Each upper outer corner of a plastic eyeglass front carries a small gold accent. One design should serve both corners.

Requirements:
- It sits on a polished, almost flat face (radius 133 mm) and must cover its mounting holes.
- Two holes, 1.0 mm in diameter and 2.0 mm deep, lie 2.2 mm apart on the accent's long axis, evenly about its middle.
- At most 6 mm long and 1 mm proud; it must not catch hair.
- It has a recognisable outer end and cannot be fitted at a slant.
- It goes in after the last buffing and before the lenses, with neither heat nor force.
- Skin, sweat and rain reach it; it carries no load beyond knocks and wiping.
- 40,000 a year. The shop casts small parts but cannot machine metal this small.

With 40,000 a year and no fine machining, this is a zinc die-casting, tumbled and gold plated. Everything is shaped to leave a simple die that parts at the stud's back.

The body is a diamond, 5 × 3.2 mm and 0.8 mm high, with sides drafted 5 degrees and a 0.1 mm bevel round the top. A chevron groove, 0.15 mm deep, follows the two edges of one tip and marks the outer end. Its walls slope 40 degrees, so it releases easily. The stud is symmetrical about its long axis, so the same casting suits both corners.

Two pins on the back keep it from slanting and take the glue. They taper from 0.95 to 0.85 mm, which is their draft, and enter the 1.0 mm holes without force. At 1.6 mm long they leave 0.4 mm below them for surplus glue. The diamond still overlaps each hole by about 0.25 mm at the nearest edge.

The part in CadQuery (millimetres):

```python
"""Stud."""

import math

import cadquery as cq

STUD_L = 5
STUD_W = 3.2
STUD_EDGE, CHEVRON = 0.1, (0.7, 1.5)  # a groove follows its two outer edges, so far in from the tip
STUD_H, STUD_DRAFT, CHEVRON_DEPTH, CHEVRON_DRAFT = 0.8, 5, 0.15, 40
PIN_X = 1.1
PIN_D = 0.95
PIN_TIP = 0.85
PIN_L = 1.6


def chevron(inset):
    """Outline of the groove, each long side moved inwards by inset."""
    run = inset * math.hypot(STUD_L, STUD_W) / STUD_W  # the inset measured along x
    tips = (STUD_L / 2 - CHEVRON[0] - run, STUD_L / 2 - CHEVRON[1] + run)
    outer, inner = ([(x - STUD_L, STUD_W), (x, 0), (x - STUD_L, -STUD_W)] for x in tips)
    return outer[::-1] + inner


stud = (
    cq.Workplane("XY")
    .polyline([(STUD_L / 2, 0), (0, STUD_W / 2), (-STUD_L / 2, 0), (0, -STUD_W / 2)])
    .close()
    .extrude(STUD_H, taper=STUD_DRAFT)
    .faces(">Z")
    .edges()
    .chamfer(STUD_EDGE)
)

groove = (
    cq.Workplane("XY", origin=(0, 0, STUD_H))
    .polyline(chevron(0))
    .close()
    .workplane(offset=-CHEVRON_DEPTH)
    .polyline(chevron(CHEVRON_DEPTH * math.tan(math.radians(CHEVRON_DRAFT))))
    .close()
    .loft(ruled=True)
)

pin = cq.Solid.makeCone(PIN_TIP / 2, PIN_D / 2, PIN_L, cq.Vector(0, 0, -PIN_L))
pins = (
    cq.Workplane("XY")
    .pushPoints([(-PIN_X, 0), (PIN_X, 0)])
    .eachpoint(lambda loc: pin.moved(loc))
)

result = stud.cut(groove).union(pins)
```
